In the lock of a folding drone arm, a 4 mm stud must slide lengthwise and also swing up 30 degrees. The part wanted is the cross pin that lets it do both. It turns in a reamed 8 mm bore through an aluminium lug 17 mm wide. The lug has a 5 mm slot in its middle on the side the stud pulls toward, and a pocket 10.6 mm wide on the other. In that pocket, disc springs of 10 mm outside and 4.2 mm bore sit on the stud and press on the pin with 470 N. The lock works outdoors in light rain, and 720 pins are used a year.

Springs cannot sit on a round pin, so it needs a flat, square to a hole for the stud. Both are milled in one set-up after turning, so the springs press evenly.

The pin is 7.95 mm across and 17 mm long, which turns freely in the bore and ends flush with the lug. The flat lies 3 mm from the axis and is 10.6 mm long, as wide as the pocket. Across the pin it is only 5.2 mm wide, so the spring next to it must lie with its inner rim on the flat; a 10 mm outer rim would rest only near the flat's two ends and press unevenly. The full round beyond it still bears in the lug. The hole is 4.1 mm, a sliding fit for the stud.

Taking 470 N at the middle of an 11 mm span gives 1.3 N m. The section at the hole keeps about 13 mm³ of modulus, so it sees about 100 MPa. Stainless 303 bears that, turns cleanly and needs only passivating against rain. Chamfers of 0.5 mm lead it into the bore.

The part in build123d (millimetres):

```python
"""Anchor pin. The stud slides through it, and the disc springs bear on its flat."""

from collections import namedtuple
from math import radians, sin, tan
from build123d import *

LEAD_IN = 0.5
PITCH = {3: 0.5, 4: 0.7, 5: 0.8, 6: 1}  # ISO 261 coarse threads
X = Vector(1, 0, 0)
Z = Vector(0, 0, 1)
Bore = namedtuple("Bore", "at along d depth kind", defaults=("plain",))  # kind: plain, reamed, tapped, or blind (and tapped)
TOP_RIB = 17
PIN_D = 8
ANCHOR_FLAT = 3
LEVER_PIN_D = 7
LOCK_SPRING_D = 10


def outline(points):
    """A face from corners (u, v) or (u, v, radius)."""
    spots, runs = [Vector(p[0], p[1]) for p in points], []
    for k, (corner, here) in enumerate(zip(points, spots)):
        back, on = (spots[k - 1] - here).normalized(), (spots[(k + 1) % len(spots)] - here).normalized()
        half, r = radians(back.get_angle(on)) / 2, corner[2] if len(corner) > 2 else 0
        runs.append([here + back * (r / tan(half)), here + (back + on).normalized() * (r / sin(half) - r), here + on * (r / tan(half))] if r else [here])
    edges = [Edge.make_three_point_arc(*run) for run in runs if len(run) == 3]
    edges += [Edge.make_line(runs[k - 1][-1], run[0]) for k, run in enumerate(runs) if (runs[k - 1][-1] - run[0]).length > 1e-6]
    face = Face(Wire(edges))
    return face if face.normal_at().Z > 0 else -face


def turned(profile, mode=Mode.ADD):
    revolve(Plane.XZ * outline(profile), Axis.Z, mode=mode)


def block(x0, x1, y0, y1, z0, z1, r=0, mode=Mode.ADD):
    extrude(Plane.XY.offset(z0) * outline([(x0, y0, r), (x1, y0, r), (x1, y1, r), (x0, y1, r)]), z1 - z0, dir=Z, mode=mode)


def rod(at, along, d, length, mode=Mode.ADD):
    with Locations(Plane(at, z_dir=along)):
        Cylinder(d / 2, length, align=(Align.CENTER, Align.CENTER, Align.MIN), mode=mode)


def holes(bores):
    for b in bores:
        rod(b.at, b.along, b.d, b.depth, Mode.SUBTRACT)
        if b.kind == "blind":
            rod(b.at, b.along, b.d - PITCH[b.d], b.depth + 2 * PITCH[b.d], Mode.SUBTRACT)


SPRING_ROOM = LOCK_SPRING_D + 0.6


def pin_profile(r, z0, z1):
    return [(0, z0), (r - LEAD_IN, z0), (r, z0 + LEAD_IN), (r, z1 - LEAD_IN), (r - LEAD_IN, z1), (0, z1)]


PIN_R, LEVER_PIN_R = (PIN_D - 0.05) / 2, (LEVER_PIN_D - 0.05) / 2
ANCHOR_PROFILE, LEVER_PIN_PROFILE = (pin_profile(r, -TOP_RIB / 2, TOP_RIB / 2) for r in (PIN_R, LEVER_PIN_R))
ANCHOR_HOLES = [Bore((ANCHOR_FLAT, 0, 0), -X, 4.1, ANCHOR_FLAT + PIN_R)]

with BuildPart() as part:
    turned(ANCHOR_PROFILE)
    block(ANCHOR_FLAT, PIN_D, -PIN_D, PIN_D, -SPRING_ROOM / 2, SPRING_ROOM / 2, mode=Mode.SUBTRACT)
    holes(ANCHOR_HOLES)

result = part.part
```
